Background: two rope sheaves turn on a fixed 120 mm axle inside a welded beam, and one of these plates holds each end of the axle.
Requirements, measured from the axle's centre:
- it stands between two steel side plates 310 mm apart, which carry it;
- 20 mm cross plates meet its inner face, from -420 to -400 mm and from +395 to +415 mm in height;
- the axle pulls up with 275 kN and must slide out for service;
- a DIN 15058 keeper with two M20 screws, 140 mm apart and 73.2 mm above centre, stops the axle from turning, at either end;
- the two plates' bores must line up in the finished beam;
- 80 a year.

With 275 kN on a 120 mm axle, a 30 mm plate gives 275,000 / (120 x 30) = 76 MPa of bearing pressure, which S355 takes without a bush since the axle stands still. The plate fills the space between the sides, 310 mm wide, and runs 835 mm high to cover both cross plates. Spread over its two long edges, the load is only 165 N per millimetre of weld line.

The outline is cut from plate. The bore is first milled under size with the plate held by screws through two 7 mm holes. After welding, both bores are honed in one pass to 120.2 mm, so the axle slides through. A 1 mm lead-in guides it. The keeper's threads are in both plates, so the pair are alike and the keeper can go on either.

The part in build123d (millimetres):

```python
"""Block cheek."""

from build123d import *

CHEEK_T = 30
PIN_PLAY = 0.2
AXLE_D = 120
BLOCK_X = 155
BLOCK_Z = 2630
BLOCK_AXLE_Z = 3070
BLOCK_TIE_Z = 3505
DIAPHRAGM_IN = 20
LARGE_KEEPER = (190, 50, 12, 140, 20, 12)
TOOLING_D = 7  # holes for the mill's hold-down screws


def holes(d, places):
    with Locations(*places):
        Circle(d / 2, mode=Mode.SUBTRACT)


def keeper_rise(pin_d, keeper):
    return pin_d / 2 - keeper[5] + keeper[1] / 2 + PIN_PLAY


def keeper_holes(centre, pin_d, keeper):
    x, y = tuple(centre)[:2]
    return [(x + side * keeper[3] / 2, y + keeper_rise(pin_d, keeper)) for side in (-1, 1)]


def bored_plate(plate, d):
    """Lead-in at the mouth of the bores of that diameter."""
    chamfer([e for e in plate.faces().sort_by(Axis.Z)[-1].edges().filter_by(GeomType.CIRCLE) if abs(e.radius - d / 2) < 0.01], 1)


AXLE_KEEPER_HOLES = keeper_holes((0, 0), AXLE_D, LARGE_KEEPER)
AXLE_TOOLING = [(-60, -80), (60, -80)]
AXLE_BORE = AXLE_D + PIN_PLAY

with BuildPart() as cheek:
    with BuildSketch():
        with Locations((0, BLOCK_Z + DIAPHRAGM_IN - BLOCK_AXLE_Z)):
            Rectangle(2 * BLOCK_X, BLOCK_TIE_Z - BLOCK_Z - 2 * DIAPHRAGM_IN, align=(Align.CENTER, Align.MIN))
        Circle(AXLE_BORE / 2, mode=Mode.SUBTRACT)
        holes(LARGE_KEEPER[4], AXLE_KEEPER_HOLES)
        holes(TOOLING_D, AXLE_TOOLING)
    extrude(amount=CHEEK_T)
    bored_plate(cheek, AXLE_BORE)

result = cheek.part
```
